Fitters must see at a glance which terminal of our rail-mounted surge protector is earth. Design the tag that shows it; we need 100,000 a year.

It sits on an end face of the plastic housing, 6.2 mm wide and 6 mm high, and must not stand out more than 1 mm. A groove runs across that face, centred 1.3 mm below its top edge. The groove is 1.1 mm wide at its mouth, widens to 1.7 mm between 0.4 and 0.9 mm deep, and ends 1.4 mm deep. It is 4.96 mm long.

The tag enters the groove from the open side of the housing, and a cover then closes that end. Neighbouring units stand against both sides, so nothing may project there. It lives in a dry cabinet at up to 60 C and must be flame-retardant.

The groove already offers a hold without glue or a snap: a dovetail slides in from the side and the cover shuts it in. The tongue is 0.9 mm at its neck and 1.5 mm at its end, wider than the 1.1 mm mouth, so it cannot be pulled out forwards. It has about 0.1 mm of play on each side. Its length of 4.76 mm leaves 0.1 mm at each end of the groove.

The visible plate is 6 x 5.8 mm, which fills the face but stays inside the 6.2 mm width. It is 0.7 mm thick. The tongue sits 1.6 mm above the plate's middle, which puts the plate's top edge level with that of the face.

I mould it in flame-retardant PA6, coloured green right through, so there is no print to wear off. The mould parts across the middle of the width, and both halves narrow by 0.5 degrees toward their ends.

The part in build123d (millimetres):

```python
"""Earth marker. X points out of the housing's end face, Y up and Z across its width.
The origin lies on that face behind the plate's middle, 2.9 below the face's top edge;
TAG_Y and DOVETAIL_Y are heights above the housing's underside."""

from build123d import *

WIDTH = 6.2
WALL = 0.62  # housing wall at one end of the groove, cover at the other
PLAY = 0.1
DRAFT = 0.5
INSIDE = WIDTH / 2 - WALL
TAG_W, TAG_H, TAG_T, TAG_Y = 6, 5.8, 0.7, 15.5
DOVETAIL_Y, DOVETAIL_L, DOVETAIL_NECK, DOVETAIL_END = 17.1, 1.3, 0.9, 1.5


def box(x0, y0, x1, y1, *r):
    return [(x0, y0, *r), (x1, y0, *r), (x1, y1, *r), (x0, y1, *r)]


def profile(points, radius=0):
    """A face on the XY plane; corners without a radius of their own take the one given."""
    with BuildSketch() as sketch:
        Polygon(*[p[:2] for p in points], align=None)
        for x, y, *own in points:
            if r := own[0] if own else radius:
                fillet(sketch.vertices().sort_by_distance((x, y))[0], r)
    face = sketch.face()
    return face if face.normal_at().Z > 0 else -face


def drafted(points, start, end, radius=0):
    """A prism from one Z to another, which narrows on its way."""
    with BuildPart() as prism:
        with BuildSketch(Plane.XY.offset(start)):
            add(profile(points, radius))
        extrude(amount=end - start)
        draft(prism.faces().filter_by(Plane.XY, reverse=True), Plane((0, 0, start), z_dir=(0, 0, end - start)), DRAFT)
    return prism.part


def dovetail(play=0):
    neck, end, length = DOVETAIL_NECK / 2 + play, DOVETAIL_END / 2 + play, DOVETAIL_L + play
    return [(0.2, -neck), (0.2, neck), (-0.4, neck), (-0.9, end), (-length, end), (-length, -end), (-0.9, -end), (-0.4, -neck)]


with BuildPart() as marker:
    add(drafted(box(0, -TAG_H / 2, TAG_T, TAG_H / 2), 0, TAG_W / 2, 0.15))
    with Locations((0, DOVETAIL_Y - TAG_Y)):
        add(drafted(dovetail(), 0, INSIDE - PLAY))
    mirror(about=Plane.XY)

result = marker.part
```
